Background: a toy robot twists its torso from side to side. A turning pin supplies the motion, and this part turns it into a fore-and-aft stroke that rocks the torso. Datum: midway between the two guide posts, on the turning pin's axis of rotation.

- Guide posts: 4.4 mm across, 10 mm ahead and behind, with 3.6 mm between their shoulders, which lie 10.8 mm from the waist's axis, and the washers on their ends.
- Turning pin: 2.8 mm across, on a circle of 4.6 mm radius, reaching 2 mm past the posts' shoulders.
- Torso: an upright-sided channel 4.2 mm wide, 12.6 mm from the waist's axis. It takes the push 11.5 mm above datum.
- 82 strokes a minute, greased.
- A child wringing the head puts 1 N m on the torso, also with the pin at dead centre.
- Yearly need: 200,000.

At dead centre the pin cannot give way, so the whole 1 N m arrives here, as at most 1000/12.6 = 79 N. The peg that enters the torso's channel is 4 mm thick. A shoulder on the plate supports it up to 8.9 mm, which leaves a lever of 2.6 mm: 79 x 2.6/6.3 = 33 MPa. Acetal carries that and slides well on the posts.

The plate is 38 x 10 mm and 3.4 thick, 0.2 less than its room. Two slots, 4.6 mm high, run on the posts with about 0.25 mm to spare beyond each end of the stroke.

An upright groove, 2.94 mm wide, takes the turning pin. It is open below and on the pin's side. A 1.3 mm web closes its back and ties the two halves of the plate together, where a through slot would leave only the bridge at the top.

The mould parts through the middle of the peg, and its core forms the groove.

The part in build123d (millimetres):

```python
"""Waist slider. A yoke for the waist gear's pin that slides fore and aft on two posts; its upright peg rocks the torso.
A web closes the back of the groove: 1 N m on the head, at dead centre, puts 15 MPa on it, 33 on the peg and 42 on the gear's pin.
Drawn lying flat: X runs fore and aft, Y is up and Z points away from the gear. The origin is the datum, at the middle of the plate's thickness."""

import math
from build123d import *

GAP = 0.2  # between mouldings that pass or run on each other
Y = Vector(0, 1, 0)
BOSS_D = 4.6
MODULE = 0.5
WHEEL = 28
PINION = 10
CENTRES = MODULE * (WHEEL + PINION) / 2
SPREAD = 6 * 360 / (WHEEL + PINION)  # lean from upright, in degrees, of the lowest line of centres in the gear train under the pin's axis
CRANK_Z = 49
CLUTCH_Z = CRANK_Z + CENTRES * math.cos(math.radians(SPREAD))
IDLER_Z = CLUTCH_Z + CENTRES
MOUNT_Y = 10
WAIST_THROW = 4.6
WAIST_PIN = 2.8
SLIDER_T = 3.4
SLIDER_PEG = 4
PEG_Z = 75.2
YOKE_WEB = 1.3
SLIDER_REACH = MOUNT_Y + WAIST_THROW + BOSS_D / 2 + 2.1


def tan(a):
    return math.tan(math.radians(a))


def block(x0, x1, y0, y1, z0, z1):
    return Solid.make_box(x1 - x0, y1 - y0, z1 - z0, Plane((x0, y0, z0)))


def turned(points):
    """A body of revolution about Z from (radius, z) corners."""
    return Solid.revolve(Face(Wire.make_polygon([(r, 0, z) for r, z in points])), 360, Axis.Z)


def both_sides(half):
    return half + [(-x, z) for x, z in reversed(half)]


def nosed(at, way, d, length, draft=0.0):
    """A peg with a lead-in at its tip."""
    tip, r = length - 0.3, d / 2 - length * tan(draft)
    return Plane(Vector(at), z_dir=way) * turned([(0, 0), (d / 2, 0), (r, tip), (r - 0.3, length), (0, length)])


def yoke_groove():
    return block(-WAIST_PIN / 2 - 0.07, WAIST_PIN / 2 + 0.07, -10, WAIST_THROW + WAIST_PIN / 2 + GAP, -SLIDER_T, SLIDER_T / 2 - YOKE_WEB)


post, bar = BOSS_D / 2, 2.7
top = WAIST_THROW + WAIST_PIN / 2 + GAP
with BuildPart() as part:
    with BuildSketch():
        RectangleRounded(2 * SLIDER_REACH, 2 * (post + bar), 3)
        Polygon(*both_sides([(8.5, post + bar - 1), (8.5, post + bar), (3.5, top + bar)]), align=None)
        with Locations((MOUNT_Y, 0), (-MOUNT_Y, 0)):
            SlotCenterToCenter(2 * WAIST_THROW + 0.3, 2 * post, mode=Mode.SUBTRACT)
    extrude(amount=SLIDER_T / 2, both=True)
    add(nosed((0, top + 1, 0), Y, SLIDER_PEG, PEG_Z + 1.7 - IDLER_Z - top - 1))
    add(yoke_groove(), mode=Mode.SUBTRACT)

result = part.part
```
